Over the four rotor drives of a toy quadcopter goes the upper half of its X-shaped body, which holds them down and carries a propeller guard on each arm. From the middle of the flat seam, the rotor axes stand at 83 mm both ways, each with a 5.2 mm bearing tower up to 12.4 mm and, 11.1 mm further in, a 7 mm motor up to 15.4 mm, and blades from 20 mm up; under each of the guard's two 1.7 mm pegs, 3.2 mm outward of the rotor axis and 8.1 mm aside, the drive's roof lies 2.9 mm down, with a 1.4 mm peg and, 1.35 mm further out, a crushable 0.35 mm pip. The lower half has sleeves of 3.3 mm bore, two 28.5 mm from the middle and three in each arm: one on its centre line 55.5 mm out, and two 96 mm out and 5.4 mm to either side. Each guard also takes a screw 13.3 mm outward of the rotor axis. Two loose neighbours need holding down: a light board in each arm, centred 75.5 mm out with its top 2.9 mm below the seam, and the switch, 31.9 mm behind the middle with its top level with the seam. Each motor sheds 2 W, and 100,000 are needed a year.

The shell is a cover that also clamps. It is injection moulded in ABS, 0.9 mm thick to save mass, and fed in the middle of the dome so that the four arms fill alike.

Bosses of 3.1 mm drop into the lower half's sleeves and take tapping screws from below, so their heads don't show on top. In each pod two hollow posts do two jobs: their tips crush the drive's pips by 0.1 mm, and their bores take the guard's pegs from above and the drive's from below.

A hood covers each motor and is open toward the rotor, where the tower comes through. It stands 17.7 mm above the seam, more than 2 mm below the blades. A small post inside stops 0.3 mm above the motor, so the motor can't work its way out.

The motors' heat leaves through each hood's open face and a 1.8 mm slot in either side of the hood. Four slanted slots in each flank of every arm lie about 50 mm further in, and air the body.

CAD program (build123d, mm):

```python
"""Upper shell, in its place on the quadcopter: z = 0 is the floor, the seam is at z = 46, and the front is toward -y.

In an arm's frame x runs out along the arm; a pod's frame is the same, with its origin on the rotor's axis.
"""

import math
from functools import cache
from build123d import *

ROTOR_PITCH = 166
REACH = ROTOR_PITCH / math.sqrt(2)
ARM_ANGLES = (315, 45, 135, 225)  # front left, rear left, rear right, front right
SEAM, BELLY, POD_TOP, POD_BOTTOM, DECK = 46, 31, 54, 40, 63
WALL = 0.9  # the thinnest ABS that fills these shells
DRAFT = 0.8
POD_R, POD_TOP_R, POD_BOTTOM_R = 15.2, 11, 14
POD_TURNS = (90, 60, 30, 0)
on_pod = lambda r, *more: [(REACH + r * math.cos(math.radians(a)), r * math.sin(math.radians(a)), *more) for a in POD_TURNS]
RIM = [(25.8, 25.8), (33, 20.8), (42, 17.6), (52, 15.4), (62, 13.7), (72, 12.1), (83, 10.6), (92, 10), (100, 11), (108.5, 13.7), *on_pod(POD_R)]
TOP_EDGE = [(19.1, 19.1, DECK, 0.88, 0.8), (27, 13, 62.4, 0.87, 0.8), (38, 8.2, 61.4, 0.86, 0.8), (50, 5, 60.3, 0.86, 0.8), (61, 3, 59.2, 0.87, 0.83),
            (71.5, 1.6, 57.9, 0.9, 0.9), (83, 1.2, 56.2, 0.92, 0.96), (92, 1.8, 54.8, 0.94, 1), (101, 4.5, POD_TOP, 0.95, 1), (110, 8.9, POD_TOP, 0.94, 1),
            *on_pod(POD_TOP_R, POD_TOP, 0.93, 1)]
RIDGE = [(36.3, 64.4), (41, 63.8), (47, 62.9), (54, 61.8), (62.5, 60.2), (72, 58.3), (83, 56.3), (92, 54.8), (101, POD_TOP)]
FACET_STEP, FACET_STEP_W = (0, 0.3, 0.4, 0.4, 0.4, 0.3), (0.2, 0.5)  # how far the facets stand above the flank at each station; its width at the waist and along the arm
BELLY_EDGE = [(21.6, 21.6, BELLY, 0.76, 0.68), (30, 15.6, BELLY, 0.78, 0.7), (40, 11, BELLY, 0.8, 0.75), (50, 7.2, BELLY, 0.84, 0.82), (60.5, 5.5, 34, 0.87, 0.88),
              (71, 5.2, 37.4, 0.88, 0.92), (83, 5.6, 39.3, 0.88, 0.92), (92, 6.6, POD_BOTTOM, 0.88, 0.9), (100.3, 8.8, POD_BOTTOM, 0.85, 0.8),
              (109, 12.3, POD_BOTTOM, 0.82, 0.7), *on_pod(POD_BOTTOM_R, POD_BOTTOM, 0.8, 0.65)]
BELLY_FLAT_TO, BELLY_POD_FROM = 3, 7  # the stations between which the keel rises
DOME_R, DOME_RISE = 26.4, 5
CAP = [(52.3, -15.4, 13.6, 7.6), (54.6, -13.1, 9.4, 6.4), (57, -11.8, 6.9, 5.9), (60, -11.3, 5.9, 5.6), (63.7, -11.1, 5.4, 5.4)]
CAP_FACE, CAP_EDGE_R, CAP_DIMPLE_X, CAP_DIMPLE = -9, 0.7, -12.4, (2, 0.2)
CAP_SLOT_X, CAP_SLOT_W, CAP_SLOT_REACH, CAP_SLOT_TOP = -13.4, 1.8, 6.6, 59.3
VENT_COUNT, VENT_STEP, VENT_AT, VENT_SIZE, VENT_SLANT = 4, (3, -0.45), (49, 13), (4.8, 1.4), 118
GUARD_SCREW_X = 13.3
GUARD_PEG = (3.2, 8.1)
MODULE = 0.3
PINION_TEETH = 10
GEAR_TEETH = 64
CENTRES = MODULE * (PINION_TEETH + GEAR_TEETH) / 2
MOTOR_L = 20
MOTOR_Z = 41.4
CRUSH = 0.2
TOWER_D = 5.2
ROOF_Z = 42.2
DRIVE_WALL = WALL
SOCKET_D = 9.2
PIP_H = 0.35
POST_TIP = ROOF_Z + DRIVE_WALL + PIP_H - CRUSH / 2  # the upper shell's posts crush a pip each on the holder's roof
SCREW_L = 5
PILOT_D = 1.1
SCREW_SEAT = 1
BOSS_D = 3.1
PEG_D = 1.7
PEG_BOSS_D = 3.7
ARM_SCREWS = [(55.5, 0, SEAM + 1.5), (96, 5.4, SEAM), (96, -5.4, SEAM)]  # x, y, and the height at which the bosses meet
WAIST_SCREWS = [(s * 28.5, 0, SEAM + 1.5) for s in (1, -1)]
LAMP_SEAT = 41.3
LENS_WALL = 1
STRIP_T = 0.8
STRIP_POSTS = (71, 82)
STRIP_TOP = LAMP_SEAT + LENS_WALL + STRIP_T
SWITCH_Y = 31.9
ARMS = [Rot(0, 0, a) for a in ARM_ANGLES]
PODS = [arm * Pos(REACH, 0, 0) for arm in ARMS]
SHELL_SCREWS = [tuple((arm * Pos(*s)).position) for arm in ARMS for s in ARM_SCREWS] + WAIST_SCREWS


def post(x, y, d, tip, root, draft=DRAFT):
    """A boss, peg or cored hole: d across at its tip, and wider toward its root."""
    wide = d / 2 + abs(root - tip) * math.tan(math.radians(draft))
    plane = Plane((x, y, tip), z_dir=(0, 0, root - tip))
    return Solid.make_cone(d / 2, wide, abs(root - tip), plane) if draft else Solid.make_cylinder(d / 2, abs(root - tip), plane)


def drafted(face, root, tip, draft=DRAFT):
    """The face at height root, drawn to height tip and narrowing on the way."""
    solid = Solid.extrude_taper(face, (0, 0, abs(tip - root)), draft) if draft else Solid.extrude(face, (0, 0, abs(tip - root)))
    return Pos(0, 0, root) * (solid if tip > root else solid.mirror(Plane.XY))


def rib(x0, x1, y0, y1, tip, root, draft=DRAFT):
    """A rib or pocket of that plan at its tip, and wider toward its root."""
    more = 2 * abs(root - tip) * math.tan(math.radians(draft))
    return drafted(Pos((x0 + x1) / 2, (y0 + y1) / 2) * Face.make_rect(abs(x1 - x0) + more, abs(y1 - y0) + more), root, tip, draft)


def oblong(length, width):
    with BuildSketch() as sketch:
        SlotOverall(length, width)
    return sketch.face()


def oval(centre, heading, side, width, depth):
    """A rod's section: width lies along side."""
    return Wire([Edge.make_ellipse(width / 2, depth / 2, Plane(centre, x_dir=side, z_dir=heading))])


def at_each(places, *solids):
    return [place * solid for place in places for solid in solids]


def rates(points, steps):
    """The slope of a smooth curve at each station: square to the two planes of symmetry at its ends, and level where its height stands still."""
    slopes = [(b - a) / h for a, b, h in zip(points, points[1:], steps)]
    found = [Vector(1, -1, 0).normalized() * slopes[0].length]
    for p, q, g, h in zip(slopes, slopes[1:], steps, steps[1:]):
        mean = (p * h + q * g) / (g + h)
        found.append(Vector(mean.X, mean.Y, 2 * p.Z * q.Z / (p.Z + q.Z) if p.Z * q.Z > 1e-9 else 0))
    return found + [Vector(0, -slopes[-1].length, 0)]


def spans(points, steps):
    """That curve as one cubic Bezier span from each station to the next."""
    slopes = rates(points, steps)
    return [[a, a + p * h / 3, b - q * h / 3, b] for a, b, p, q, h in zip(points, points[1:], slopes, slopes[1:], steps)]


@cache
def skin(side, inset=0):
    """The X above (1) or below (-1) the seam, inset by a wall for the room inside. A flank is swept along three guides: rim, shoulder and edge."""
    rows, up = (TOP_EDGE if side > 0 else BELLY_EDGE), Vector(0, 0, side)
    rim, edge = [Vector(x, y, SEAM) for x, y in RIM], [Vector(*row[:3]) for row in rows]
    shoulder = [Vector(e.X + (r.X - e.X) * full, e.Y + (r.Y - e.Y) * full, SEAM + (e.Z - SEAM) * high) for r, e, (*_, full, high) in zip(rim, edge, rows)]
    steps = [(b - a).length for a, b in zip(rim, rim[1:])]
    low = [(s - r).cross(t).normalized() * side for r, s, t in zip(rim, shoulder, rates(rim, steps))]
    high = [(e - s).cross(t).normalized() * side for s, e, t in zip(shoulder, edge, rates(edge, steps))]
    rim = [p - Vector(n.X, n.Y, 0) * inset / (1 - n.Z**2) for p, n in zip(rim, low)]
    shoulder = [p - (m + n) * inset / (1 + m.dot(n)) for p, m, n in zip(shoulder, low, high)]
    edge = [p - (n + up) * inset / (1 + n.dot(up)) for p, n in zip(edge, high)]
    guides = [spans(points, steps) for points in (rim, shoulder, edge)]

    first, last = (0, len(RIDGE) - 1) if side > 0 else (BELLY_FLAT_TO, BELLY_POD_FROM)
    flank = [Face.make_bezier_surface(list(patch)) for patch in zip(*guides)]
    brink = guides[2][first:last]
    if side > 0:
        spine = [Vector(x, 0, z - inset * 1.04) for x, z in RIDGE[:-1]] + [Vector(edge[last].X, 0, edge[last].Z)]
        spine = [[a, a + (b - a) / 3, b - (b - a) / 3, b] for a, b in zip(spine, spine[1:])]
        # A small step lifts the facets above the flank, and fades out at the waist and the neck
        shifts = [Vector(-1, -1) * FACET_STEP_W[0], *(Vector(0, -FACET_STEP_W[1], rise) for rise in FACET_STEP[1:] + (0,) * len(edge))]
        brink = spans([p + shift for p, shift in zip(edge, shifts)], steps)[:last]
        flank += [Face.make_bezier_surface(list(patch)) for patch in zip(guides[2], brink)]
    else:
        spine = [[Vector(p.X, 0, p.Z) for p in span] for span in brink]
    flank += [Face.make_bezier_surface(list(patch)) for patch in zip(brink, spine)]

    both = lambda shapes: [*shapes, *(shape.mirror(Plane.XZ) for shape in shapes)]
    curves = lambda some: [Edge.make_bezier(*span) for span in some]
    neck = [spine[-1][-1], brink[-1][-1], edge[last]] if side > 0 else [spine[-1][-1], edge[last]]
    arm = both(flank) + [Face(Wire(both([*(Edge.make_line(a, b) for a, b in zip(neck, neck[1:])), *curves(guides[2][last:])])))]
    if side > 0:
        waist = brink[0][0]
        across = Vector(waist.X, -waist.Y, waist.Z)
        arm.append(Face(Wire.make_polygon([waist, spine[0][0], across])))
        middle = [Edge.make_line(waist, across)]
    else:
        middle = both([*curves(guides[2][:first]), Edge.make_line(edge[first], spine[0][0])])
    lids = [Face(Wire(at_each(ARMS, *outline))) for outline in (middle, both(curves(guides[0])))]
    return Solid(Shell(at_each(ARMS, *arm) + lids)).fix()


def dome(inset=0):
    ball = (DOME_R**2 + DOME_RISE**2) / (2 * DOME_RISE)
    centre, r = DECK + DOME_RISE - ball, DOME_R + 1
    foot = centre + math.sqrt((ball - inset) ** 2 - r * r)
    with BuildPart() as part:
        with BuildSketch(Plane.XZ):
            with BuildLine():
                RadiusArc((0, centre + ball - inset), (r, foot), ball - inset)
                Polyline((r, foot), (r - 3, foot - 2), (0, foot - 2), (0, centre + ball - inset))
            make_face()
        revolve(axis=Axis.Z)
    return Rot(0, 0, 30) * part.part


def motor_cap(inset=0):
    """The hood over a motor, open toward the rotor."""
    rows = [(z - inset * down, x, a - inset, b - inset) for (z, x, a, b), down in zip(CAP, (1, 0.7, 0.4, 0.2, 1))]
    with BuildPart() as part:
        add(Solid.make_loft([oval((x, 0, z), (0, 0, 1), (1, 0, 0), 2 * a, 2 * b) for z, x, a, b in rows]))
        if not inset:
            fillet(part.faces().sort_by(Axis.Z)[-1].edges(), CAP_EDGE_R)
            add(post(CAP_DIMPLE_X, 0, CAP_DIMPLE[0] / 2, CAP[-1][0] - CAP_DIMPLE[1], CAP[-1][0] + 0.1, 68), mode=Mode.SUBTRACT)
        split(bisect_by=Plane((CAP_FACE, 0, CAP[-1][0]), z_dir=(-1, 0, -0.035)))
    return part.part


def slots(at, step, size, slant, count, root, tip):
    """A row of vent slots in each flank of an arm."""
    row = [Pos(at[0] + k * step[0], at[1] + k * step[1]) * Rot(0, 0, slant) * drafted(oblong(*size), root, tip, 0.6) for k in range(count)]
    return row + [slot.mirror(Plane.XZ) for slot in row]


@cache
def upper_form():
    with BuildPart() as part:
        add(skin(1))
        add([dome(), *at_each(PODS, motor_cap())])
        add(at_each(PODS, post(GUARD_SCREW_X, 0, BOSS_D - 0.1, POD_TOP, SEAM + 3.5)))
    return part.part


@cache
def upper_bosses():
    """Screw bosses, the guards' sockets, and what holds down the drives, motors, light boards and switch"""
    with BuildPart() as part:
        add([post(x, y, BOSS_D, z, DECK, 0.55) for x, y, z in SHELL_SCREWS if z > SEAM])
        add([post(x, y, BOSS_D, z, POD_TOP + 3) for x, y, z in SHELL_SCREWS if z == SEAM])
        add([post(x, y, PILOT_D, z + SCREW_L - SCREW_SEAT + 1.5, z, 0) for x, y, z in SHELL_SCREWS], mode=Mode.SUBTRACT)
        add(at_each(PODS, *[post(GUARD_PEG[0], s * GUARD_PEG[1], PEG_BOSS_D, POST_TIP, POD_TOP) for s in (1, -1)]))
        add(at_each(PODS, post(GUARD_SCREW_X, 0, BOSS_D, SEAM + 3, POD_TOP)))
        add(at_each(ARMS, *[post(x, 0, PEG_D, STRIP_TOP, DECK) for x in STRIP_POSTS]))
        add(at_each(PODS, post(-CENTRES - 0.6, 0, PEG_D, MOTOR_Z + MOTOR_L + 0.3, CAP[-1][0] - WALL / 2)))
        add(rib(-WALL / 2, WALL / 2, SWITCH_Y - 1.5, SWITCH_Y + 5, SEAM, DECK))
    return part.part


@cache
def cap_slots():
    return at_each(PODS, rib(CAP_SLOT_X - CAP_SLOT_W / 2, CAP_SLOT_X + CAP_SLOT_W / 2, -CAP_SLOT_REACH, CAP_SLOT_REACH, CAP_SLOT_TOP, POD_TOP - 2.5))


@cache
def upper_room():
    with BuildSketch() as keyhole:
        Circle(TOWER_D / 2 + 0.6)
        half = SOCKET_D / 2 + 0.5
        Polygon((0, 2), (-5.5, half), (CAP_FACE - 1, half), (CAP_FACE - 1, -half), (-5.5, -half), (0, -2), align=None)
    with BuildPart() as part:
        add(skin(1, WALL))
        add([dome(WALL), *at_each(PODS, motor_cap(WALL))])
        add(at_each(PODS, drafted(keyhole.face(), POD_TOP - 2, POD_TOP, 0)))
        add(cap_slots())
        add(upper_bosses(), mode=Mode.SUBTRACT)
    return part.part


@cache
def upper_openings():
    vents = slots(VENT_AT, VENT_STEP, VENT_SIZE, VENT_SLANT, VENT_COUNT, DECK - 4, SEAM + 1)
    pegs = [post(GUARD_PEG[0], s * GUARD_PEG[1], PEG_D - 0.05, POST_TIP, POD_TOP + 1, 0.6) for s in (1, -1)]
    return at_each(ARMS, *vents) + at_each(PODS, *pegs, post(GUARD_SCREW_X, 0, PILOT_D, SEAM + 3, POD_TOP + 1, 0))


@cache
def hold_downs():
    """What of the bosses reaches below the seam."""
    with BuildPart() as part:
        add(upper_bosses())
        split(bisect_by=Plane.XY.offset(SEAM), keep=Keep.BOTTOM)
    return part.part


with BuildPart() as shell:
    add(upper_form())
    add(upper_room(), mode=Mode.SUBTRACT)
    add(hold_downs())
    add(upper_openings(), mode=Mode.SUBTRACT)

result = shell.part
```
